A benchtop laser cutter's welded sheet cabinet, 929 mm wide and 743 high, needs its front wall. x runs from the left edge, z from the foot.

- Doorway: x 249-765, z 155-709, inside welded seal lips.
- Sliding tray: x 367-647, z 43-93.
- Door hinges: x 225.5/842.5, z 223/663; two M4 each, 30 apart.
- Door stays: x 253.5/814.5, z 730; two M4 each, 12 apart; pulling 260 N each (40 N by hand x 285.5 / 43.5).
- Magnets, up to 28 N, two M3 each, 28 apart: x 474/594, z 728; x 508/560, z 150; x 507, z 27.
- M12 guard switches: x 404/664, z 728; x 275, z 67.
- 22 mm controls: x 738/792/843, z 117; x 792/843, z 80.
- USB: x 738, z 87/73; two M3 each, 30 apart.
- Roof screw: x 507, 12 behind the front.
- Cladding, M4 from inside: x 55/165, z 67/197/687; x 895, z 87/397/707; x 835, z 23.
- 300 a year.

Nearly everything here is a hole whose place matters to a door, a switch or a control. One laser-cut sheet of 2 mm DC01 holds them all in their places.

The weak spot is the strip over the doorway, 34 mm high and 516 mm long. So the top edge is folded back into a 22 mm flange. It also stiffens the edge beside the stays, 13 mm below it, and takes the roof's screw.

The tray's opening is 284 x 53 mm: 2 mm of play at the sides and top, 1 mm underneath. The control holes are 22.3 mm with a 3.2 mm notch, so that a device can't turn when it is pressed or twisted.

A thread cut in 2 mm sheet has four turns at most, so the roof screw and the magnets get pressed-in nuts, masked when the cabinet is painted.

The model, in FreeCAD:

```python
"""Front wall.

x = 0 lies 455 to the right of its left edge, y = 0 lies 20 before its front, and z = 0 lies 33 below its foot.
"""

import math
import FreeCAD as App
import Part
from FreeCAD import Vector

BACK, DOWN = Vector(0, 1, 0), Vector(0, 0, -1)


def both(half, mid=0):
    return (mid - half, mid + half)


def row(count, pitch, mid=0):
    return [mid + (k - (count - 1) / 2) * pitch for k in range(count)]


def grid(xs, ys, zs):
    """All points with these coordinates; each is one number or several."""
    xs, ys, zs = (v if isinstance(v, (list, tuple)) else [v] for v in (xs, ys, zs))
    return [Vector(x, y, z) for x in xs for y in ys for z in zs]


def pos(x, y, z):
    return App.Placement(Vector(x, y, z), App.Rotation())


def within(points, *frames):
    return [f.multVec(p) for f in frames for p in points]


CLEARANCE = {3: 3.4, 4: 4.5}
CLINCH = {3: 4.2, 4: 5.4}  # self-clinching nuts for 2 mm sheet: hole
SKIN, WALL, PLATE = 1.5, 2, 3  # cladding, cabinet and small plates; bends have one thickness of inside radius
SIDES = both(475)
BOTTOM = 27
CLAD = 20  # depth of the cladding over the grey cabinet
MID_X = 52  # middle of chamber, table and source
BLACK_BOTTOM = 174
CAB_X, CAB_Z = (SIDES[0] + CLAD, SIDES[1] - 1), (BOTTOM + 6, 776)
FLANGE, FLANGE_LINE = 22, 12
DOORWAY_X = both(258, MID_X)
DOORWAY_Z = (188, 742)
DOOR_SEAM = 79
DOOR_GAP = 3
DOOR_W = 323
DOOR_H = 604
DOOR_Z = BLACK_BOTTOM + DOOR_H / 2
PIVOT = 7
HINGE_ZS = both(220)
DOOR_X = (-PIVOT, DOOR_W - PIVOT)  # a door's datum is its hinge line
HEADER_Z = 761
DRAWER_CATCH_Z = 60
CATCHES = grid(both(60, DOOR_SEAM), CLAD, HEADER_Z) + grid(MID_X, CLAD, DRAWER_CATCH_Z)
CATCH_W = 40
INTERLOCK_D = 12
INTERLOCKS = grid(both(130, DOOR_SEAM), CLAD, HEADER_Z) + grid(-180, CLAD, 100)
SEAL_W = 10
SILL_CATCHES = grid(both(DOOR_GAP / 2 + 3 * SKIN + CATCH_W / 2, DOOR_SEAM), CLAD, DOORWAY_Z[0] - SEAL_W / 2)  # these magnets end the seal lips under the doorway
DOOR_STAY = 55  # how far a door stay's pivot stands from the hinge line
STAY_Z = 763
STAY_SCREW_X = (-24, -12)
PANEL_HOLE = 22.3
NOTCH_W, NOTCH_ACROSS = 3.2, 24.1  # 22 hole: the notch that keeps a device from turning
DEVICE_X, DEVICE_Z = (283, 337, 388), (150, 113)
STOP_AT, KEY_AT, *BUTTONS_AT = grid(DEVICE_X, CLAD, DEVICE_Z[0]) + grid(DEVICE_X[1:], CLAD, DEVICE_Z[1])
USB_AT = grid(STOP_AT.x, CLAD, (120, 106))
USB_HOLE = (14, 6.5)
CROSS_TUBE = (60, 40, 3)
GIRDER_Z = CAB_Z[0] + CROSS_TUBE[1]
FLOOR_Z = GIRDER_Z + PLATE
TRAY_HALF = 140
TRAY_H = 50
TRAY_PLAY = 1
TUNNEL_GAP = 2
LEFT_DOOR = pos(DOOR_SEAM - DOOR_GAP / 2 - DOOR_X[1], PIVOT, DOOR_Z)
RIGHT_DOOR = App.Placement(Vector(DOOR_SEAM + DOOR_GAP / 2 + DOOR_X[1], PIVOT, DOOR_Z), App.Rotation(Vector(0, 1, 0), 180))
HINGES = [pos(0, 0, z) for z in HINGE_ZS]
STAY_LEVEL = pos(0, 0, STAY_Z - DOOR_Z)

# where the screws pass the sheet's outside
ROOF_SCREWS = grid(MID_X, CLAD + FLANGE_LINE, CAB_Z[1])
CORNER_SCREWS = grid((-400, -290), CLAD, (230, 720))
SKIRT_SCREWS = grid((-400, -290), CLAD, 100)
POST_SCREWS = grid(440, CLAD, row(3, 310, 430)) + grid(380, CLAD, 56)
HINGE_SCREWS = grid(9, CLAD - PIVOT, both(15))
CATCH_SCREWS = grid(both(14), 0, 0)
USB_SCREWS = grid(both(15), 0, 0)
STAY_SCREWS = grid([DOOR_STAY + x for x in STAY_SCREW_X], CLAD - PIVOT, 0)


def block(xs, ys, zs, r=0):
    """A box between these coordinates; r rounds its edges along y."""
    box = Part.makeBox(xs[1] - xs[0], ys[1] - ys[0], zs[1] - zs[0], Vector(xs[0], ys[0], zs[0]))
    if r:
        box = box.makeFillet(r, [e for e in box.Edges if abs(e.tangentAt(e.FirstParameter).y) > 0.5])
    return box


def holes(points, way, d):
    """Cutters through the sheet, from points on its outside; they stand out 1 mm on both sides."""
    return [Part.makeCylinder(d / 2, WALL + 2, p - way, way) for p in points]


def bent_sheet():
    """The wall and its top flange, bent from one sheet."""
    x, top, bottom = CAB_X[0], CAB_Z[1], CAB_Z[0]
    inner, outer = WALL, 2 * WALL  # radii of the bend
    mid_y, mid_z = CLAD + outer, top - outer
    c = math.sqrt(0.5)

    def at(y, z):
        return Vector(x, y, z)

    def bend(r):
        return Part.Arc(at(mid_y, mid_z + r), at(mid_y - r * c, mid_z + r * c), at(mid_y - r, mid_z)).toShape()

    def line(a, b):
        return Part.LineSegment(a, b).toShape()

    end = CLAD + FLANGE
    wire = Part.Wire([
        line(at(end, top), at(mid_y, top)),
        bend(outer),
        line(at(CLAD, mid_z), at(CLAD, bottom)),
        line(at(CLAD, bottom), at(CLAD + WALL, bottom)),
        line(at(CLAD + WALL, bottom), at(CLAD + WALL, mid_z)),
        bend(inner),
        line(at(mid_y, top - WALL), at(end, top - WALL)),
        line(at(end, top - WALL), at(end, top)),
    ])
    return Part.Face(wire).extrude(Vector(CAB_X[1] - CAB_X[0], 0, 0))


ys = (CLAD - 1, CLAD + WALL + 1)
wall = bent_sheet()  # the header's flange takes the pull of the door stays

cuts = [
    block(DOORWAY_X, ys, DOORWAY_Z, r=5),
    block(both(TRAY_HALF + TUNNEL_GAP, MID_X), ys, (FLOOR_Z - TRAY_PLAY, FLOOR_Z + TRAY_H + TUNNEL_GAP), r=SKIN),
]
for at in (STOP_AT, KEY_AT, *BUTTONS_AT):
    notch = block(both(NOTCH_W / 2, at.x), ys, (at.z, at.z + NOTCH_ACROSS - PANEL_HOLE / 2))
    cuts.append(holes([at], BACK, PANEL_HOLE)[0].fuse(notch))
cuts += holes(INTERLOCKS, BACK, INTERLOCK_D + 0.5)  # for the M12 guard switches
for at in USB_AT:
    cuts.append(block(both(USB_HOLE[0] / 2, at.x), ys, both(USB_HOLE[1] / 2, at.z)))

cuts += holes(within(USB_SCREWS, *[pos(*at) for at in USB_AT]), BACK, CLEARANCE[3])
for screws in (CORNER_SCREWS, SKIRT_SCREWS, POST_SCREWS,
               within(STAY_SCREWS, STAY_LEVEL * LEFT_DOOR, STAY_LEVEL * RIGHT_DOOR),
               within(within(HINGE_SCREWS, *HINGES), LEFT_DOOR, RIGHT_DOOR)):
    cuts += holes(screws, BACK, CLEARANCE[4])

# For clinch nuts
cuts += holes(ROOF_SCREWS, DOWN, CLINCH[4])
cuts += holes(within(CATCH_SCREWS, *[pos(*at) for at in CATCHES + SILL_CATCHES]), BACK, CLINCH[3])

result = wall.cut(cuts).removeSplitter()
Part.show(result)
```
